A roadside warning triangle returns headlamp light from its three sides. Each side is a black ABS tray that needs a red reflector to fill and close it. Dimensions are from the centre of the tray's boss.

- The pocket is 29.4 mm wide and 5.5 mm deep. It is round about the boss at one end. The other end is cut 30° off square and crosses the centre line at 383 mm. Seen from the open side with the boss at the left, the lower edge is the longer.
- The boss is 11 mm across and stands 4 mm above the pocket's floor. A fastener head up to 10 mm wide sits on it.
- The reflecting band must be at least 25 mm wide, with at most 5 mm of plain edging inside the tray's 34 mm width.
- It must work in rain and after years in a boot at −20 to +65 °C.
- Light arrives from a range of angles.
- Three per sign, 900,000 a year, all alike.

Cube-corner prisms reflect without a mirror coating as long as air lies behind them, so the part must also be a seal. It is clear red acrylic, injection moulded against electroformed prism inserts.

The prisms have 2 mm sides under a 1.2 mm skin, and their tips stay over 1 mm off the tray's floor. Nine blocks of them, each turned half round from the last, widen the working angle. Round fluted patches lie on the face.

A 1.6 mm skirt runs round the edge and another round the 11.4 mm hole. Each ends in a pointed ridge, 0.9 × 0.4 mm, that melts in ultrasonic welding. The ribs between blocks stop short of the floor so that only the ridges touch. The hole locates the lens, and 1 mm of room at the slanted end takes up the scatter in a 400 mm moulding.

The part in FreeCAD (millimetres):

```python
"""Lens, as it lies in the tray before welding.

x runs from the boss's centre along the tray, and +y points to the inside of the triangle.
z = 0 is the tray's back, 1.5 mm under the pocket's floor.
"""

from math import cos, degrees, radians, sin, sqrt, tan
import FreeCAD as App
import Part
from FreeCAD import Vector

SIDE = 405  # of the triangle, between the centres of the trays' bosses
DRAFT = 1
ARM_W, ARM_T, RIM, END_WALL, LAP_PLAY = 34, 7, 2.3, 1.8, 0.2
FLOOR = 1.5
RIB = 1.2
BOSS_D = 11
POCKET_END = SIDE - (ARM_W / 2 + LAP_PLAY + END_WALL) / sin(radians(60))  # just short of the edge of the next side's tray
LENS_PLAY, LENS_RELIEF, LENS_R, LENS_TOP = 0.2, 1, 2, ARM_T
LENS_W, LENS_END = ARM_W - 2 * RIM - 2 * LENS_PLAY, POCKET_END - LENS_RELIEF
SKIN, SKIRT = 1.2, 1.6
RIDGE_W, RIDGE_H = 0.9, 0.4  # energy directors, drawn as moulded: ultrasonic welding melts them flat
PRISM = 2  # side of a hexagonal cube corner
BLOCKS, BLOCK_PITCH, BLOCK_X = 9, 46.5, 8.5
PATCHES, PATCH_PITCH, PATCH_X, PATCH_D = 6, 58.5, 45, 23
FLUTES, FLUTE_PITCH, FLUTE_W, FLUTE_H = 5, 4.6, 3.8, 0.3

UP = Vector(0, 0, 1)


def cut_at(y, grow=0, angle=30):
    """Where the slanted end crosses y; at 30 degrees it is parallel to the triangle's next side."""
    return LENS_END + grow / cos(radians(angle)) - y * tan(radians(angle))


def lens_outline(z, grow=0):
    """An outline that is round about the boss and cut off on the slant at its other end."""
    y = LENS_W / 2 - LENS_R
    arcs = [
        Part.makeCircle(LENS_R + grow, Vector(cut_at(-y, -LENS_R), -y, z), UP, 270, 390),
        Part.makeCircle(LENS_R + grow, Vector(cut_at(y, -LENS_R), y, z), UP, 30, 90),
        Part.makeCircle(LENS_W / 2 + grow, Vector(0, 0, z), UP, 90, 270),
    ]
    edges = []
    for arc, following in zip(arcs, arcs[1:] + arcs[:1]):
        edges += [arc, Part.makeLine(arc.Vertexes[1].Point, following.Vertexes[0].Point)]
    return edges


def drafted(z, grow, height, taper=DRAFT):
    """A solid on the lens outline at z that narrows towards z + height."""
    rims = [
        lens_outline(z, grow),
        lens_outline(z + height, grow - abs(height) * tan(radians(taper))),
    ]
    faces = [Part.Face(Part.Wire(rim)) for rim in rims]
    for a, b in zip(*rims):
        a0, a1 = [v.Point for v in a.Vertexes]
        b0, b1 = [v.Point for v in b.Vertexes]
        if isinstance(a.Curve, Part.Circle):
            sweep = degrees(a.LastParameter - a.FirstParameter)
            faces.append(Part.makeLine(a0, b0).revolve(a.Curve.Center, UP, sweep))
        else:
            faces.append(Part.Face(Part.makePolygon([a0, a1, b1, b0, a0])))
    return Part.makeSolid(Part.Shell(faces))


valley, land, collar = LENS_TOP - SKIN, FLOOR + RIDGE_H, BOSS_D / 2 + LENS_PLAY

# the air behind one cube corner: three square facets at right angles
x_dir, z_dir = Vector(sqrt(0.5), sqrt(1.5), -1), Vector(-sqrt(2), 0, -1)
corner = Part.makeBox(ARM_T, ARM_T, ARM_T)
corner.Placement = App.Placement(
    Vector(0, 0, valley), App.Rotation(x_dir, z_dir.cross(x_dir), z_dir, "ZXY")
)
hexagon = Part.makePolygon(
    [Vector(PRISM * cos(radians(60 * (i % 6))), PRISM * sin(radians(60 * (i % 6))), FLOOR) for i in range(7)]
)
cell = Part.Face(hexagon).extrude(Vector(0, 0, ARM_T)).common(corner)

row = PRISM * sqrt(3)
centres = [(1.5 * PRISM * (i - 8), row * (j - 4.25 + (i % 2) / 2)) for i in range(17) for j in range(9)]
cells = [cell.translated(Vector(x, y, 0)) for x, y in centres]
half_x, half_y, inset = (BLOCK_PITCH - RIB) / 2, LENS_W / 2 - SKIRT, ARM_T * tan(radians(DRAFT))
frustum = Part.makeWedge(
    -half_x, 0, -half_y, inset - half_y, inset - half_x,
    half_x, ARM_T, half_y, half_y - inset, half_x - inset,
)
frustum = frustum.rotated(Vector(0, 0, 0), Vector(1, 0, 0), 90).translated(Vector(0, 0, FLOOR))
block = cells[0].multiFuse(cells[1:]).removeSplitter().common(frustum)

# the space within the sealing skirt and the collar round the boss
boss = Part.makeCone(collar + SKIRT - 0.1, collar + SKIRT + 0.1, ARM_T)
room = drafted(FLOOR, 0.1 - SKIRT, ARM_T).cut(boss)

air = [
    block.rotated(Vector(0, 0, 0), UP, 180 * i).translated(Vector(BLOCK_X + i * BLOCK_PITCH, 0, 0))
    for i in range(BLOCKS)
]
# the ribs between the blocks stop short of the weld
under = Part.makeBox(SIDE + ARM_W, 2 * ARM_W, land + 0.8, Vector(-ARM_W, -ARM_W, 0))
air = under.multiFuse(air).common(room)

depth = LENS_TOP - land
bore = Part.makeCone(collar + depth * tan(radians(DRAFT)), collar, depth, Vector(0, 0, land))
lens = drafted(LENS_TOP, 0, -depth).cut(bore)

# a pointed ridge all round the skirt, and one round the collar
skirt_ridge = drafted(land, (RIDGE_W - SKIRT) / 2, -RIDGE_H, 45).cut(
    drafted(FLOOR, RIDGE_H - (RIDGE_W + SKIRT) / 2, RIDGE_H, 45)
)
ridge_in, ridge_out = collar + (SKIRT - RIDGE_W) / 2, collar + (SKIRT + RIDGE_W) / 2
profile = Part.makePolygon(
    [
        Vector(ridge_in, 0, land),
        Vector(ridge_in + RIDGE_H, 0, FLOOR),
        Vector(ridge_out - RIDGE_H, 0, FLOOR),
        Vector(ridge_out, 0, land),
        Vector(ridge_in, 0, land),
    ]
)
collar_ridge = Part.Face(profile).revolve(Vector(0, 0, 0), UP, 360)
lens = lens.fuse(skirt_ridge).fuse(collar_ridge)

# turned so that the cylinders' seams lie clear of the flutes
patch = Part.makeCylinder(PATCH_D / 2, FLUTE_H).rotated(Vector(0, 0, 0), UP, 90)
patches = Part.makeCompound(
    [patch.translated(Vector(PATCH_X + i * PATCH_PITCH, 0, LENS_TOP)) for i in range(PATCHES)]
)
strips = Part.makeCompound(
    [
        Part.makeBox(
            2 * SIDE,
            FLUTE_W,
            FLUTE_H,
            Vector(-SIDE, (i - (FLUTES - 1) / 2) * FLUTE_PITCH - FLUTE_W / 2, LENS_TOP),
        )
        for i in range(FLUTES)
    ]
)
flutes = patches.common(strips)
lens = lens.multiFuse(flutes.Solids).cut(air)

result = lens
Part.show(result)
```
